Inside a robot's elbow, eight lines of about 4 mm cross over a motor plate. They need a firm anchor, so that movement on one side doesn't drag on the other.

- Datum: the reducer's axis, where it meets the plate's rear face.
- The plate is a fork, open at the top. Its two prongs stand from 22.5 to 42.5 mm either side of the axis and end 22 mm above it. Each has an M3 thread through its 4 mm thickness, 27 mm to the side and 18 mm up.
- The lines run level across the fork in two rows. Drawn together they make a band 15.5 mm wide and 7.5 mm high. Its underside is 26 mm above the axis, and its middle 17 mm behind the plate.
- The housing's roof is 44.5 mm above the axis.
- A pull of 50 N on the lines, in any direction, must not bend the part for good.
- Dry and enclosed; 400 arms a year, one in each.

An angle does this with one bend: a foot on the fork and a leg reaching back under the lines. I cut it from 1.5 mm mild steel by laser, bend it at 1.5 mm inside radius, and zinc plate it.

The foot is 62 mm wide to bridge the open fork and reach both threads. The leg is only 26 mm wide, enough for two cable ties 16 mm apart. Each tie passes through two closed slots of 2 × 5.8 mm, just outside the 15.5 mm band, so it can't creep off the end. The leg is 31 mm long, which leaves about 4 mm of metal beyond the outer slots.

An upward pull of 50 N at 17 mm twists the foot's two arms with 425 N mm each. In a 9 × 1.5 mm section that is about 70 MPa of shear, about half of what S235 yields at. A pull straight back bends the arms as well, to about 140 MPa in all, still below its 235.

The part in FreeCAD (millimetres):

```python
"""Elbow harness bracket. Its origin lies on the motor plate's rear face, 26 mm above the reducer's axis; x points up and z to the rear."""

import math
import FreeCAD as App
import Part
from FreeCAD import Vector

X, Y, Z = Vector(1, 0, 0), Vector(0, 1, 0), Vector(0, 0, 1)
CLEARANCE = {3: 3.4, 4: 4.5, 5: 5.5, 6: 6.6, 8: 9}

SHEET_T = 1.5
SHEET_BEND = 1.5
TIE_W = 4.8
TIE_PITCH = 16

# an angle; the lines lie across the outside of its leg
foot, foot_w = 13, 62
hole_in, hole_pitch, m = 8, 54, 3
leg, leg_w = 31, 26
lines_at, lines_w = 17, 15.5

TIE_SLOT = (2, TIE_W + 1, 0.4)
BEND_OUT = SHEET_BEND + SHEET_T


def rounded(box, r):
    """A box of the sheet's thickness, with the four edges through the sheet rounded."""
    return box.makeFillet(r, [e for e in box.Edges if abs(e.Length - SHEET_T) < 1e-6])


def tie_slots(width):
    """Four closed slots, for two ties round lines that wide, which run along y."""
    length, slot_w, r = TIE_SLOT
    slots = []
    for z in (lines_at - (width + length) / 2, lines_at + (width + length) / 2):
        for y in (-TIE_PITCH / 2, TIE_PITCH / 2):
            corner = Vector(-SHEET_T, y - slot_w / 2, z - length / 2)
            slots.append(rounded(Part.makeBox(SHEET_T, slot_w, length, corner), r))
    return slots


def bracket_foot():
    """The bracket's foot, up to the strip that goes on from it."""
    plate = rounded(Part.makeBox(foot - BEND_OUT - 1, foot_w, SHEET_T, Vector(-foot, -foot_w / 2, 0)), 2)
    holes = [Part.makeCylinder(CLEARANCE[m] / 2, SHEET_T + 2, Vector(-hole_in, way * hole_pitch / 2, -1)) for way in (-1, 1)]
    return plate.cut(holes)


def bracket_leg():
    """The strip from the foot, the bend and the leg, with the leg's end corners rounded."""
    def point(x, z):
        return Vector(x, -leg_w / 2, z)

    def bend_middle(r):
        return point(-BEND_OUT + r * math.sqrt(0.5), BEND_OUT - r * math.sqrt(0.5))

    start = -BEND_OUT - 1
    edges = [
        Part.makeLine(point(start, 0), point(-BEND_OUT, 0)),
        Part.Arc(point(-BEND_OUT, 0), bend_middle(BEND_OUT), point(0, BEND_OUT)).toShape(),
        Part.makeLine(point(0, BEND_OUT), point(0, leg)),
        Part.makeLine(point(0, leg), point(-SHEET_T, leg)),
        Part.makeLine(point(-SHEET_T, leg), point(-SHEET_T, BEND_OUT)),
        Part.Arc(point(-SHEET_T, BEND_OUT), bend_middle(SHEET_BEND), point(-BEND_OUT, SHEET_T)).toShape(),
        Part.makeLine(point(-BEND_OUT, SHEET_T), point(start, SHEET_T)),
        Part.makeLine(point(start, SHEET_T), point(start, 0)),
    ]
    strip = Part.Face(Part.Wire(edges)).extrude(Y * leg_w)
    corners = [e for e in strip.Edges
               if abs(e.CenterOfMass.z - leg) < 1e-6 and abs(abs(e.CenterOfMass.y) - leg_w / 2) < 1e-6]
    return strip.makeFillet(2, corners).cut(tie_slots(lines_w))


angle = bracket_foot().fuse(bracket_leg()).removeSplitter()

result = angle
Part.show(result)
```
